At the rear corner of a server chassis an open gap shows between the inner wall and the outer skin. We need a trim piece that closes it and carries the names of the bays beside it.

Datum: chassis underside and middle plane, rear face at y = 0. Take sizes as distances from the middle.

- Gap: 218.8 to 221.3, to be closed from z = 58 upward. It is open below that too, but needs no trim there.
- Outer skin face: 222.5; nothing may stand beyond it.
- Inner wall face: 217.6. Switches slide past at 212.
- Above z = 284 the inner wall is cut back 3 mm and the skin 4 mm. A steel tab there has a 2.3 mm hole at 216.3, z = 291, for a 2.9 mm screw from the rear.
- The roof's edge comes down to z = 303, but only as far out as 216.6. Beyond that the roof is cut back 4 mm, and the gap runs up to z = 306.2.

Names are needed near z = 112, 145, 266 and 294. There is no load but knocks from hands and cables, in warm exhaust air. 4,000 a year.

This is a visible, unloaded piece with lettering areas, so it is moulded in black PC-ABS V0, which is flame-rated for use inside the exhaust.

The face is a flat strip 2 mm thick and 4.7 wide, from z = 58 to 307, flush with the skin. If it ended at 302, with the top name, the last 4.2 mm of the gap would stay open. Its upper outer corner is rounded to 2.4, to follow the skin's bend into the roof. Four small tabs widen it inward where the names go. The widest reaches 212.5 from the middle, still 0.5 clear of a switch.

One screw at the top would let a strip 249 long swing and bow. A tongue behind the face therefore enters the gap over z = 60 to 282. It is 1.2 thick at the root and 12 deep, and cross ribs 1 thick every 40 mm widen it to 2.3 in the 2.5 gap. A tongue 2.3 thick all along would be thicker than the face and leave a sink line down the visible side. The 0.5 degree draft of tongue and ribs both frees them from the mould and leads them in. The tongue ends below the steel tab.

The screw passes a plain 3.2 hole, so it pulls the face against the tab without cutting into the plastic.

The tongue stops sideways swing, but by itself it doesn't hold the foot against a pull to the rear. From z = 282 to 286 the face alone would take that pull. Its section modulus is 4.7 x 2² / 6 = 3.1 mm³, so it yields at about 170 N mm (55 MPa). A cable that catches the foot, 228 below the steel tab, would need only 170 / 228 = 0.75 N.

The tongue is therefore bonded into the gap with neutral-cure silicone over z = 60 to 72, where it has 0.65 of room on each side. Two sides of 12 x 12 make 288 mm², which hold 40 N at 0.14 MPa, the usual design stress for silicone in glazing. The lowest rib, at z = 73, keeps the silicone from spreading upward. It must be an alkoxy type, as some oxime types crack polycarbonate, and the steel is wiped free of oil first. A strip that has been prised off needs fresh silicone.

The part in OpenSCAD (millimetres):

```openscad
// Edge strip A.

$fn = 96;

WIDTH = 445;
T = 1.2;
GAP = 2.5;                                      // between skin and wall
SKIN = WIDTH / 2 - T;
WALL = SKIN - GAP - T;
DRAFT = 0.5;
SHELF_C = 58;
STRIP_SCREW = [216.3, 291];

side = -1;

outer = side * WIDTH / 2;
inner = side * (WALL + 0.2);
x = STRIP_SCREW[0];
z = STRIP_SCREW[1];


// A rectangle in the strip's face, x across and z up.
module block(x0, x1, z0, z1) {
    translate([min(x0, x1), min(z0, z1)])
        square([abs(x1 - x0), abs(z1 - z0)]);
}

// A moulded block along y.
module drafted(x0, x1, z0, z1, start, end) {
    size = [abs(x1 - x0), abs(z1 - z0)];
    inset = (end - start) * tan(DRAFT);
    translate([(x0 + x1) / 2, start, (z0 + z1) / 2])
        rotate([-90, 0, 0])
            linear_extrude(height = end - start,
                           scale = [1 - 2 * inset / size[0], 1 - 2 * inset / size[1]])
                square(size, center = true);
}

module strip_profile() {
    r = 2 * T;
    difference() {
        union() {
            hull() {
                block(inner, outer, SHELF_C, 307 - r);
                block(inner, outer - side * r, SHELF_C, 307);
                translate([outer - side * r, 307 - r])
                    circle(r = r);              // follows the skin's bend into the roof
            }
            // tabs for the bays' names
            for (tab = [[107, 118, 215], [140, 151, 214.5], [262, 271, 214], [z - 5, 302, 212.5]])
                block(side * tab[2], outer, tab[0], tab[1]);
        }
        translate([side * x, z])
            circle(d = 3.2);
    }
}

union() {
    rotate([90, 0, 0])
        linear_extrude(height = 2)
            strip_profile();

    // tongue between wall and skin, bonded in below the first rib
    drafted(side * (WALL + T + 0.65), side * (SKIN - 0.65), SHELF_C + 2, z - 9, 0, 12);

    // ribs keep the tongue in the middle of the gap
    for (level = [73 : 40 : 281])
        drafted(side * (WALL + T + 0.1), side * (SKIN - 0.1), level - 0.5, level + 0.5, 0, 12);
}
```
